The motor and electronics of a processor cooler need a stiff cover, by which a technician also lifts the whole head of about 530 g with its hoses. Its foot stands on a 70.6 x 80.6 mm flange; from the centre of that face, the parts inside reach x ±33.8, y ±38.5 and 30.2 mm up, and at both ends screw bosses outside begin at y ±41.2. M2.5 screws enter 5.5 mm from below and 6 mm from above, where they hold a lid, all at (±32.3, ±37.3). A ledge 38 mm wide and 2.5 mm high runs out under both end walls, two 9.75 mm hose stems leave at the rear at x ±12.5, 15.5 mm up, and a 9 x 4.5 mm cable grommet sits at the foot of the -x wall at y 12. The cover goes on last, from above; 3,000 are needed a year.

Every wall is vertical, so one extruded section in 6063-T6 does the job: sawn to length, faced to 31.8 mm and anodised black. Only a die has to be paid for.

The section is 71.6 x 81.6 mm with 1.8 mm walls. That leaves 0.2 mm beside the widest parts inside and 0.4 mm to the bosses outside. The corners are chamfered by 2.1 mm.

Screw ports run up the four corners. They are extruded at 1.6 mm with a 1 mm slit to the inside, so the die needs no separate thin core. Both ends are drilled to 2.05 mm, 8 mm deep, and tapped M2.5 for 7 mm.

The stems are in place before the cover, so their notches are open at the foot and it can be lowered over them. They and the ledge notches have 0.5 mm of play. The grommet fits its notch exactly, and its lips hold the cable against a pull.

The model, in FreeCAD:

```python
"""Housing."""

import FreeCAD as App
import Part
from FreeCAD import Vector

BOX_W, BOX_L, BOX_CHAMFER, BOX_TOP = 71.6, 81.6, 2.1, 35.3
BOX_WALL, LID_T = 1.8, 2
FLANGE_T = 1.5
BOX_H = BOX_TOP - LID_T - FLANGE_T
CORNER_INSET = 3.5
CORNERS = [(i * (BOX_W / 2 - CORNER_INSET), j * (BOX_L / 2 - CORNER_INSET)) for i, j in ((-1, -1), (1, -1), (1, 1), (-1, 1))]
SCREW_D = 2.5
PORT_BOSS_R, PORT_D, PORT_SLIT = 2.8, 1.6, 1  # screw ports as extruded
TAP_DRILL, DRILL_DEPTH, TAP_DEPTH = 2.05, 8, 7
LEDGE_W = 38
LEDGE_H = 4
LEAD_Y = 12
GROMMET_W = 9
GROMMET_H = 4.5
PORT_X = 12.5
PORT_Z = 17
STEM_D = 9.75
NOTCH_PLAY = 0.5
LEDGE_NOTCH = (LEDGE_W + 2 * NOTCH_PLAY, LEDGE_H + NOTCH_PLAY - FLANGE_T)
ELBOW_NOTCH = (STEM_D + 2 * NOTCH_PLAY, PORT_Z + STEM_D / 2 + NOTCH_PLAY - FLANGE_T)


def block(width, length, height, x=0, y=0):
    return Part.makeBox(width, length, height, Vector(x - width / 2, y - length / 2, 0))


def corner_pins(diameter, height, z=0):
    return [Part.makeCylinder(diameter / 2, height, Vector(x, y, z)) for x, y in CORNERS]


def wall_edges(shape, width, length):
    """Vertical edges that lie on the sides of a width x length rectangle."""
    edges = []
    for edge in shape.Edges:
        if abs(edge.tangentAt(edge.FirstParameter).z) < 0.99:
            continue
        p = edge.Vertexes[0].Point
        if abs(abs(p.x) - width / 2) < 1e-4 or abs(abs(p.y) - length / 2) < 1e-4:
            edges.append(edge)
    return edges


def housing_extrusion():
    inner_w, inner_l = BOX_W - 2 * BOX_WALL, BOX_L - 2 * BOX_WALL
    hollow = block(inner_w, inner_l, BOX_H).cut(corner_pins(2 * PORT_BOSS_R, BOX_H)).removeSplitter()
    hollow = hollow.makeFillet(1, wall_edges(hollow, inner_w, inner_l))

    body = block(BOX_W, BOX_L, BOX_H)
    body = body.makeChamfer(BOX_CHAMFER, wall_edges(body, BOX_W, BOX_L))
    body = body.cut(hollow).cut(corner_pins(PORT_D, BOX_H))
    for k, (x, y) in enumerate(CORNERS):
        slit = Part.makeBox(PORT_BOSS_R + 1, PORT_SLIT, BOX_H, Vector(0, -PORT_SLIT / 2, 0))
        slit.Placement = App.Placement(Vector(x, y, 0), App.Rotation(Vector(0, 0, 1), 45 + 90 * k))
        body = body.cut(slit)
    return body


ledge_notch = block(LEDGE_NOTCH[0], BOX_L, LEDGE_NOTCH[1])
elbow_notches = [block(ELBOW_NOTCH[0], 4 * BOX_WALL, ELBOW_NOTCH[1], x, BOX_L / 2) for x in (-PORT_X, PORT_X)]
grommet_notch = block(4 * BOX_WALL, GROMMET_W, GROMMET_H, -BOX_W / 2, LEAD_Y)

housing = housing_extrusion().cut(ledge_notch).cut(elbow_notches).cut(grommet_notch)

# screw holes in both ends of the ports
for diameter, depth in ((TAP_DRILL, DRILL_DEPTH), (SCREW_D, TAP_DEPTH)):
    housing = housing.cut(corner_pins(diameter, depth)).cut(corner_pins(diameter, depth, BOX_H - depth))

result = housing.removeSplitter()
Part.show(result)
```
